- This piece closes the rear of a joint motor, centres the rotor's rear bearing and carries two circuit boards.
- Datum: the housing's rear edge, 90 mm outside, 85 mm bore; heights run inward.
- Bearing: 26 mm outside, from 13 to 18 mm, sliding on a wave spring in a 1 mm gap below it (23 N). The rotor's web starts at 18.8 mm.
- Coil ends: radius 33.3 to 39.4 mm, from 8.7 mm. A terminal board, radius 32 to 36.6 mm, -21° to 38°, reaches down to 7.1 mm, and its pins to the drive board.
- Drive board: 74 mm, from -0.4 to 1.2 mm, four M2 screws at radius 33.5 mm, from 45°; its sockets face 270° and 90°. At 270° the power socket, 13.6 mm wide and 5.2 mm high with its middle at 3.8 mm, reaches out to radius 40.1 mm. At 90° a 15.4 mm wide tab reaches out to 43.2 mm and carries the tuning and bus sockets, up to 5.45 mm.
- The housing has an 18 mm wide window at 270° and at 90°, from its rear edge up to 9.5 mm.
- Encoder board: 52 mm, from 6.2 to 7.2 mm, three M2 screws at radius 23.4 mm, from 0°.
- A 39.6 mm target spins from 7.7 to 9.9 mm, and its 19 mm hub reaches up to 12.5 mm.
- The rotor's rim with its magnets, radius 27.4 to 31.6 mm, spins from 11 mm up; the ring that stops the magnets, radius 28.2 to 31.2 mm, from 9.5 mm.
- Housing screws: eight M3, radial, at 5.5 mm, 20° to each side of 0°, 90°, 180° and 270°.
- Key: a 2.5 x 12 mm dowel at 217.5°, half sunk in the housing's bore, from 2.8 to 14.8 mm; it clocks the stator and this piece.
- The cover lies against this piece at -3 mm, with a 74.96 mm pilot, 1.6 mm long, and six M2 screws at radius 40 mm, from 0°.
- The cover carries another bearing; seats must run true within 0.03 mm.
- 1,500 a year.

Two bearings depend on this piece, so concentric seats come first. It is turned from 7075-T6, with the housing pilot and the bearing seat cut in one chucking, then milled and black anodised. The pilot is 84.96 mm, which leaves 0.04 mm of play: it centres, yet comes out by hand.

The bearing sits in a tower 30 mm across with a 2 mm wall, which ends 0.8 mm short of the rotor's web. Its bore is 26.03 mm, so the outer ring can slide on the spring.

Between coils and boards there is only a 1 mm web. The trough above it lies 0.9 mm below the coil ends, and a window with 0.4 mm of play lets the terminal board through. Four bosses carry the drive board and three pads the encoder board, whose outer 0.8 mm also rests on a ledge; inside the ledge, round the pads, the metal is cut back 0.5 mm, clear of the board's vias. The ledge's strip of the board must stay free of vias.

A 3 mm rim lies between housing and cover. It takes the cover's pilot in a 75 mm bore and its six M2 screws.

CAD program (FreeCAD, mm):

```python
"""Rear support.

Heights in the product count inward from the motor's rear face, 5 mm behind the housing's rear edge.
The part's own z = 0 is its face to the cover, 3 mm behind that edge; z runs inward."""

import FreeCAD as App
import Part
from FreeCAD import Vector
from math import acos, asin, cos, degrees, radians, sin, sqrt


class Turned:
    """A turned blank. base: the height of its underside in the product, which is the piece's own z = 0.
    outside, inside: its steps from below, each (diameter, up to height) or (diameter, up to height, lower chamfer, upper chamfer);
    a negative chamfer fills an inside corner."""

    def __init__(self, base, outside, inside):
        self.base = base
        self.outside = outside
        self.inside = inside


OUTER_D = 90
EDGE, SEAM = 0.3, 0.15  # chamfers: lead-ins, and the seams on the outside
SLIP = 0.03
KEY_PLAY = 0.04
SUPPORT_PLAY = 0.04  # middle of H7/g6: the rear support and the cover each centre a bearing, and come off by hand
END_PLAY = 0.2
PITCH = {2: 0.4, 2.5: 0.45, 3: 0.5, 5: 0.8}  # ISO 261 coarse threads
SUPPORT_Z = 2
HOUSING_Z = 5
DRIVE_TOP = 6.2
WEB_Z, WEB_TOP, SKIRT_TOP, DOME_Z, DOME_TOP = 11.8, 12.8, 15.4, 15.6, 17
ENCODER_TOP = 12.2
REAR_BEARING_Z = 18
ROTOR_BEARING = (17, 26, 5)
REAR_BEARING_TOP = REAR_BEARING_Z + ROTOR_BEARING[2]
STATOR_D = 85
STATOR_KEY_D, STATOR_KEY_L, STATOR_KEY_TOP, STATOR_KEY_ANGLE = 2.5, 12, 19.8, 217.5  # stator, behind a tooth, and rear support
STATOR_KEY_Z = STATOR_KEY_TOP - STATOR_KEY_L
WINDOW_ANGLES = (270, 90)  # the second, for the tuning and bus sockets
WINDOW_W = 18
WINDOW_TOP = 14.5
WINDOW_FLOOR = 41.5
WINDOW_R = 1.3
PORT_W, PORT_H, PORT_Z = 14.4, 6, 8.8
RADIAL_Z, RADIAL_OFFSET = 10.5, 20
RADIAL_ANGLES = [a + side * RADIAL_OFFSET for a in range(0, 360, 90) for side in (-1, 1)]
TERMINAL_R = (32, 36.6)
TERMINAL_ARC = (-21, 38)
TERMINAL_PLAY = 0.4
LEAD_R = 34.3
CAVITY_D, TROUGH_R, BAY_W, BAY_END, BAY_CORNER = 75, (27.7, 40.3), 17.2, 40.3, 1.6
DRIVE_SCREW_R, DRIVE_SCREW_ANGLES, BOSS_R, BOSS_CORNER = 33.5, range(45, 360, 90), 3, 2.7
ENCODER_SCREW_R, ENCODER_SCREW_ANGLES = 23.4, range(0, 360, 120)
COVER_SCREW_R, COVER_SCREW_ANGLES, COVER_TAP, COVER_DRILL = 40, range(0, 360, 60), 5, 6.5
TAB_SLOT_W = 16
ENCODER_D = 52
RELIEF_R, RELIEF_DEPTH = 25.2, 0.5
SUPPORT = Turned(SUPPORT_Z, [(OUTER_D, HOUSING_Z, SEAM, SEAM), (STATOR_D - SUPPORT_PLAY, SKIRT_TOP), (52, DOME_TOP), (30, REAR_BEARING_TOP)],
                 [(CAVITY_D, DRIVE_TOP), (58, WEB_Z), (ENCODER_D + 0.6, ENCODER_TOP), (42, DOME_Z), (21, DOME_TOP), (ROTOR_BEARING[1] + SLIP, REAR_BEARING_TOP)])


def polar(r, angle):
    return Vector(r * cos(radians(angle)), r * sin(radians(angle)), 0)


def beside(r, offset, angle):
    """The point at r along a ray, moved sideways by offset."""
    return polar(r, angle) + polar(offset, angle + 90)


def circle_of(r, angles):
    return [polar(r, a) for a in angles]


def level(piece, height):
    """A height of the product, in the piece's own coordinates."""
    return Vector(0, 0, height - piece.base)


def radial(r, angle, z):
    """A placement that looks outward from the axis; its y is up."""
    turn = App.Rotation(Vector(0, 0, 1), angle + 90) * App.Rotation(Vector(1, 0, 0), 90)
    return App.Placement(polar(r, angle) + Vector(0, 0, z), turn)


def contour(piece, inner=False):
    """(radius, z) along the outside or the bore of a blank, from below, with every outer corner chamfered."""
    steps, into = (piece.inside, 1) if inner else (piece.outside, -1)
    points, low = [], 0
    for k, (d, height, *given) in enumerate(steps):
        r, high = d / 2, height - piece.base
        rises = [into * (steps[n][0] - d) / 2 if 0 <= n < len(steps) else 1 for n in (k - 1, k + 1)]
        below, above = given or [max(0, min(EDGE, 0.6 * rise, 0.4 * (high - low))) for rise in rises]
        points += [(r + into * below, low), (r, low + abs(below))] if below else [(r, low)]
        points += [(r, high - abs(above)), (r + into * above, high)] if above else [(r, high)]
        low = high
    return points


def section(piece):
    points = [Vector(r, 0, z) for r, z in contour(piece) + contour(piece, inner=True)[::-1]]
    return Part.Face(Part.makePolygon(points + points[:1]))


def outline_face(curves):
    return Part.Face(Part.Wire([c.toShape() for c in curves]))


def corner(start, centre, end):
    """The short arc around centre from start to end."""
    middle = (start - centre) + (end - centre)
    middle.normalize()
    return Part.Arc(start, centre + middle * (start - centre).Length, end)


def rounded_box(length, width, height, r):
    """A box centred on the z axis, with its upright edges rounded."""
    box = Part.makeBox(length, width, height, Vector(-length / 2, -width / 2, 0))
    return box.makeFillet(r, [e for e in box.Edges if e.BoundBox.ZLength > height / 2])


def window_recesses(height):
    """The two flats at the windows."""
    flat = rounded_box(8, WINDOW_W, height, WINDOW_R).translated(Vector(WINDOW_FLOOR + 8 / 2, 0, 0))
    return [flat.rotated(Vector(0, 0, 0), Vector(0, 0, 1), a) for a in WINDOW_ANGLES]


def socket_bays(height):
    """The bay on +y is open to its window, for the drive board's tab."""
    return [rounded_box(BAY_W, 2 * BAY_END, height, BAY_CORNER),
            Part.makeBox(TAB_SLOT_W, OUTER_D / 2, height, Vector(-TAB_SLOT_W / 2, 0, 0))]


def board_room():
    """The room above the drive board, with its four screw bosses."""
    wall = CAVITY_D / 2 - 0.3
    r, side = wall - BOSS_CORNER, BOSS_R + BOSS_CORNER  # centres of the rounded corners
    along, turn = sqrt(r**2 - side**2), degrees(asin(side / r))
    pitch = DRIVE_SCREW_ANGLES.step
    curves = []
    for a in DRIVE_SCREW_ANGLES:
        curves += [
            corner(polar(wall, a - turn), beside(along, -side, a), beside(along, -BOSS_R, a)),
            Part.LineSegment(beside(along, -BOSS_R, a), beside(DRIVE_SCREW_R, -BOSS_R, a)),
            Part.Arc(beside(DRIVE_SCREW_R, -BOSS_R, a), polar(DRIVE_SCREW_R - BOSS_R, a), beside(DRIVE_SCREW_R, BOSS_R, a)),
            Part.LineSegment(beside(DRIVE_SCREW_R, BOSS_R, a), beside(along, BOSS_R, a)),
            corner(beside(along, BOSS_R, a), beside(along, side, a), polar(wall, a + turn)),
            Part.Arc(polar(wall, a + turn), polar(wall, a + pitch / 2), polar(wall, a + pitch - turn)),
        ]
    return outline_face(curves)


def encoder_relief():
    """Leaves three pads and a narrow ledge under the rim of the encoder board, so that vias elsewhere stand clear of the metal."""
    pad_r, pad_at = 2.5 * BOSS_R, RELIEF_R + BOSS_R
    r, reach = RELIEF_R - BOSS_CORNER, pad_r + BOSS_CORNER  # centres of the rounded corners, from the axis and from the pad
    turn = degrees(acos((r**2 + pad_at**2 - reach**2) / (2 * r * pad_at)))
    pitch = ENCODER_SCREW_ANGLES.step
    curves = []
    for a in ENCODER_SCREW_ANGLES:
        pad, before, after = polar(pad_at, a), polar(r, a - turn), polar(r, a + turn)
        start = pad + (before - pad) * (pad_r / reach)
        end = pad + (after - pad) * (pad_r / reach)
        curves += [
            corner(polar(RELIEF_R, a - turn), before, start),
            Part.Arc(start, polar(pad_at - pad_r, a), end),
            corner(end, after, polar(RELIEF_R, a + turn)),
            Part.Arc(polar(RELIEF_R, a + turn), polar(RELIEF_R, a + pitch / 2), polar(RELIEF_R, a + pitch - turn)),
        ]
    return outline_face(curves)


def terminal_outline(play=0.0):
    """The terminal board or, with play, its window in the rear support."""
    more = degrees(play / LEAD_R)
    start, end = TERMINAL_ARC[0] - more, TERMINAL_ARC[1] + more
    middle = (start + end) / 2
    inner, outer, r = TERMINAL_R[0] - play, TERMINAL_R[1] + play, 1.2 + play
    near, far = inner + r, outer - r  # centres of the rounded corners
    near_turn, far_turn = degrees(asin(r / near)), degrees(asin(r / far))
    low, high = sqrt(near**2 - r**2), sqrt(far**2 - r**2)  # ends of the straight sides
    return outline_face([
        Part.Arc(polar(outer, start + far_turn), polar(outer, middle), polar(outer, end - far_turn)),
        corner(polar(outer, end - far_turn), polar(far, end - far_turn), polar(high, end)),
        Part.LineSegment(polar(high, end), polar(low, end)),
        corner(polar(low, end), polar(near, end - near_turn), polar(inner, end - near_turn)),
        Part.Arc(polar(inner, end - near_turn), polar(inner, middle), polar(inner, start + near_turn)),
        corner(polar(inner, start + near_turn), polar(near, start + near_turn), polar(low, start)),
        Part.LineSegment(polar(low, start), polar(high, start)),
        corner(polar(high, start), polar(far, start + far_turn), polar(outer, start + far_turn)),
    ])


support = section(SUPPORT).revolve(Vector(0, 0, 0), Vector(0, 0, 1), 360)

cuts = window_recesses(WINDOW_TOP - SUPPORT_Z)
cuts.append(board_room().extrude(level(SUPPORT, WEB_Z)))
cuts += socket_bays(WEB_Z - SUPPORT_Z)
cuts.append(encoder_relief().translated(level(SUPPORT, ENCODER_TOP)).extrude(Vector(0, 0, RELIEF_DEPTH)))

# trough for the coil ends
trough = [Part.makeCylinder(r, SKIRT_TOP - WEB_TOP, level(SUPPORT, WEB_TOP)) for r in TROUGH_R]
cuts.append(trough[1].cut(trough[0]))

cuts.append(terminal_outline(TERMINAL_PLAY).extrude(level(SUPPORT, WEB_TOP)))
cuts.append(Part.makeCylinder((STATOR_KEY_D + KEY_PLAY) / 2, STATOR_KEY_L,
                              polar(STATOR_D / 2, STATOR_KEY_ANGLE) + level(SUPPORT, STATOR_KEY_Z - END_PLAY)))

port = rounded_box(PORT_W, PORT_H, 2, WINDOW_R)
cuts.append(port.transformed(radial(WINDOW_FLOOR - 2, WINDOW_ANGLES[0], PORT_Z - SUPPORT_Z).toMatrix()))

for a in RADIAL_ANGLES:
    hole = Part.makeCylinder(3 / 2, 6, Vector(0, 0, -6))
    cuts.append(hole.transformed(radial(STATOR_D / 2, a, RADIAL_Z - SUPPORT_Z).toMatrix()))
for p in circle_of(COVER_SCREW_R, COVER_SCREW_ANGLES):
    cuts.append(Part.makeCylinder(2 / 2, COVER_TAP, p))
    cuts.append(Part.makeCylinder((2 - PITCH[2]) / 2, COVER_DRILL, p))
for p in circle_of(DRIVE_SCREW_R, DRIVE_SCREW_ANGLES) + circle_of(ENCODER_SCREW_R, ENCODER_SCREW_ANGLES):
    cuts.append(Part.makeCylinder(2 / 2, REAR_BEARING_TOP - SUPPORT_Z, p))

for c in cuts:
    support = support.cut(c)

result = support.removeSplitter()
Part.show(result)
```
